In the ball joints of a shaking table's hydraulic legs, this part takes the push of a hardened 60 mm ball. Measured from the ball's centre along the joint's axis, the housing's 65 mm bore begins 15 mm behind and ends in a step at 33 mm, from which a 63.6 mm recess for a spring and its shim goes on to 37.2 mm; the cap in front has the same bore and must be centred by this part. A disc spring presses on its back, 32 mm behind the centre, along a ring of 31 mm diameter, with 17 kN; a hard stop raises the push to 35 kN. Half the joints have a key across the ball's centre, with an 18 mm round body 57 mm long and flat ends 14 mm wide and 7 mm thick, 74 mm from tip to tip, which swings 18° each way. Grease arrives at the ball's equator. One design should serve all joints, 120 a year.

The ball swings slowly under high load with grease, which suits phosphor bronze on hardened steel. The cup is turned, then lapped to its own ball.

- **Outside:** 64.95 mm diameter slides in the 65 mm bores, so the spring can move it. It runs from 0.5 to 32 mm behind the ball's centre, and so spans the joint face and centres the cap.
- **Back:** a 16 mm hole clears the ball's pole and stays well inside the spring's 31 mm ring, where about 6 mm of bronze lies under the load.
- **Pressure:** 35 kN on roughly 2,300 mm² of projected area is about 15 MPa.
- **Grease:** four grooves run out toward the pole. Two start at the equator, 0.7 mm deep, and two at the floors of the notches, about 0.3 mm deep.
- **Notches:** two, 15 mm wide and reaching 14.6 mm behind the centre, let the key's flat ends swing. They are narrower than its 18 mm body, which therefore can't leave the ball.

Joints without a key get the same notched cup.

The model, in build123d:

```python
"""Ball cup."""

import math
from build123d import *

LEAD_IN = 0.5
FIT, PRESS = 0.05, 0.06  # play of spigots, off the shaft; oversize of bronze that is pressed in
BALL_D = 60
LINER_D, LINER_GAP, CUP_DEPTH, CUP_HOLE = 65, 0.5, 32, 16
LINER_TOP, LINER_MOUTH = 15.5, 52.5  # this line and the next size the liners in front of the ball, which the cup doesn't use
FOOT_LINER_TOP, FOOT_LINER_MOUTH, FOOT_LINER_CONE = 19, 47.5, 4.5
GREASE_GROOVE, GROOVE_REACH = (6, 0.7), {"cup": 70, "head": 22, "foot": 31}  # cutter and depth; the latitude at which four grooves run out
JOINT_D = 90
KEY_NOTCH = (15, 14.6)
Z = Vector(0, 0, 1)
ON = (Align.CENTER, Align.CENTER, Align.MIN)


def sin(degrees):
    return math.sin(math.radians(degrees))


def turned(point, angle):
    return Vector(point).rotate(Axis.Z, angle)


def circle_of(d, count, z=0):
    return [turned((d / 2, 0, z), 360 * k / count) for k in range(count)]


def half_section(points):
    """A closed outline of (radius, z), to be revolved."""
    with BuildSketch(Plane.XZ) as section:
        Polygon(*points, align=None)
    return section.sketch


BALL_R = BALL_D / 2
CUP_R, LINER_R = (LINER_D - FIT) / 2, (LINER_D + PRESS) / 2


def shell_outside(r, top, bevel=LEAD_IN):
    """The outside of a cup or liner, from its wide face to its back."""
    return [(r - LEAD_IN, LINER_GAP), (r, LINER_GAP + LEAD_IN), (r, top - bevel), (r - bevel, top)]


SHELLS = {
    "cup": (shell_outside(CUP_R, CUP_DEPTH), CUP_HOLE),
    "head": (shell_outside(LINER_R, LINER_TOP), LINER_MOUTH),
    "foot": (shell_outside(LINER_R, FOOT_LINER_TOP, FOOT_LINER_CONE + PRESS / 2), FOOT_LINER_MOUTH),
}


def grease_arc(kind):
    """Height of the centre, and radius, of the arc that a grease groove follows: full depth at the equator, none where it runs out."""
    cutter, depth = GREASE_GROOVE
    start, end = BALL_R - cutter / 2 + depth, BALL_R - cutter / 2
    below = (start**2 - end**2) / (2 * end * sin(GROOVE_REACH[kind]))
    return -below, math.hypot(start, below)


kind = "cup"
notched = True

outside, mouth = SHELLS[kind]
centre, radius = grease_arc(kind)
with BuildPart() as shell:
    revolve(half_section([(mouth / 2, LINER_GAP), *outside, (mouth / 2, outside[-1][1])]), Axis.Z)
    Sphere(BALL_R, rotation=(0, 0, 45), mode=Mode.SUBTRACT)
    for out in circle_of(2, 4):
        with BuildSketch(Plane(out * radius + Z * centre, x_dir=-out, z_dir=Z)) as cutter:
            Circle(GREASE_GROOVE[0] / 2)
        revolve(cutter.sketch, Axis(Z * centre, out.cross(Z)), 80, mode=Mode.SUBTRACT)
    if notched:
        Box(KEY_NOTCH[0], JOINT_D, KEY_NOTCH[1], align=ON, mode=Mode.SUBTRACT)

result = shell.part
```
